Small fittings, namely a vent valve, a Pirani gauge and a burst disc, are to be connected to a vacuum vessel and its pump duct, whose steel walls are 5 and 3 mm thick. Each fitting brings a 1/2 inch metal face seal: a loose nut, 27 mm across flats with a 7/8-14 UNF thread, and a flat steel gasket 19.8 mm outside, 11.2 inside and 0.7 thick. The part must pass gas through a round hole of about 16 mm in the wall, leave no trapped gap toward the vacuum, stand bakes at 200 °C and let the nut be tightened without twisting the wall; the yearly need is 24.

This is the male half of the face seal on a stub that is welded into the wall. I turn it from 24 mm hexagon bar in 316L, which welds to the vessel and takes the same polish.

A rounded bead on a 14.5 mm circle stands 0.4 mm proud of the nose and presses a narrow ring into the gasket. It is cut last, so that no other cut can scratch it. The 10.2 mm bore is a little smaller than the gasket's hole.

Behind the thread, 8 mm of the hexagon is left. A second spanner holds it against the nut, so the torque stays out of the weld. A relief groove ends the thread.

The stub is 16 mm across and 15 mm long. Set flush with the wall's inside, it is welded there and leaves no crevice; the hexagon then stands 10 mm off the thicker wall, where a spanner can reach it.

CAD program (OpenSCAD, mm):

```openscad
// Face seal gland. Face seal 1/2 male, welded into the wall; the top of its bead lies on z = 0.

$fn = 96;

// metal gasket face seal 1/2, 7/8-14 UNF
thread = 22.23;
pitch = 1.814;
seal_bore = 10.2;
bead = 14.5;
proud = 0.4;
nose = 19.4;
nose_l = 4.8;
male = 19;
tube = 16;

FACE_HEX = [24, 8];  // across flats, length
BEAD_R = 1;
FACE_GLAND_L = 42;
eps = 0.01;

module rod(d, z0, z1) {
    translate([0, 0, z0]) cylinder(d = d, h = z1 - z0);
}

module flats(across, z0, z1, sides = 6) {
    translate([0, 0, z0])
        cylinder(d = across / cos(180 / sides), h = z1 - z0, $fn = sides);
}

// The threaded end and its nose, with the groove in which the thread ends at the shoulder.
module male_end() {
    relief_r = (thread - 1.5 * pitch) / 2;
    relief_top = -male + 2 * pitch;
    rotate_extrude()
        polygon([
            [0, -male - eps],
            [relief_r, -male - eps],
            [relief_r, relief_top],
            [thread / 2, relief_top],
            [thread / 2, -nose_l - 1],
            [nose / 2, -nose_l],
            [nose / 2, -proud],
            [0, -proud]
        ]);
}

module torus(major_r, minor_r) {
    rotate_extrude() translate([major_r, 0]) circle(r = minor_r);
}

module gland() {
    difference() {
        union() {
            rod(tube, -FACE_GLAND_L, -male);
            flats(FACE_HEX[0], -male - FACE_HEX[1], -male);
            male_end();
            translate([0, 0, -BEAD_R]) torus(bead / 2, BEAD_R);
        }
        rod(seal_bore, -FACE_GLAND_L - eps, eps);
    }
}

gland();
```
